The far pulley of a toothed-belt axis turns on a fixed pin, and the pin is moved to tighten the belt.

Requirements, measured from the pin's middle:
- The pulley's bearings sit on a sleeve of bore 8, 15 long, centred on the pin.
- On both sides the pin lies in slots 8.05 wide, from 7.7 out to 22, where flat caps close them.
- Two M4 screws, 14 to each side, draw the pin along the slots. They enter square to it.
- Belt load: 200 N in all, toward the drive end.
- It must slide freely after months in the wet.
- Sixty are needed each year.

Since the pin stands still, it needs no bearing seats or grooves. It is a plain length of 303 stainless, turned to 7.98 mm, so it slides in the 8.05 slots and through the sleeve. Stainless keeps the pin itself from rusting, but in the wet it makes the aluminium round it corrode, and the white oxide can jam a gap of only 0.07. So the pin must go in with a coat of water-resistant grease, kept out of the tapped holes, whose screws take thread lock.

The length is 43, which leaves 0.5 to each cap. Two M4 holes are tapped right through, 14 from the middle, so the screws can pull the pin and also set it square to the belt.

The tapped holes weaken the pin, but they lie at its supports, where the bending is nil. The greatest bending is in the middle: 100 N x (14 - 3.75) = 1.0 N m. On a diameter of 8 that is about 20 MPa. The ends are chamfered 0.3 to enter the slots.

The part in CadQuery (millimetres):

```python
"""Idler axle."""

import cadquery as cq

B688 = (8, 16, 5, 10.6)
ARM_SHAFT_L = 43
TENSION_SCREW_D = 4
TENSION_SCREW_SPOTS = [(0, -14), (0, 14)]

r = (B688[0] - 0.02) / 2
axle = cq.Workplane("XY").cylinder(ARM_SHAFT_L, r).faces("|Z").edges().chamfer(0.3)
threads = (
    cq.Workplane("YZ")
    .pushPoints(TENSION_SCREW_SPOTS)
    .circle(TENSION_SCREW_D / 2)
    .extrude(2 * r, both=True)
)

result = axle.cut(threads)
```
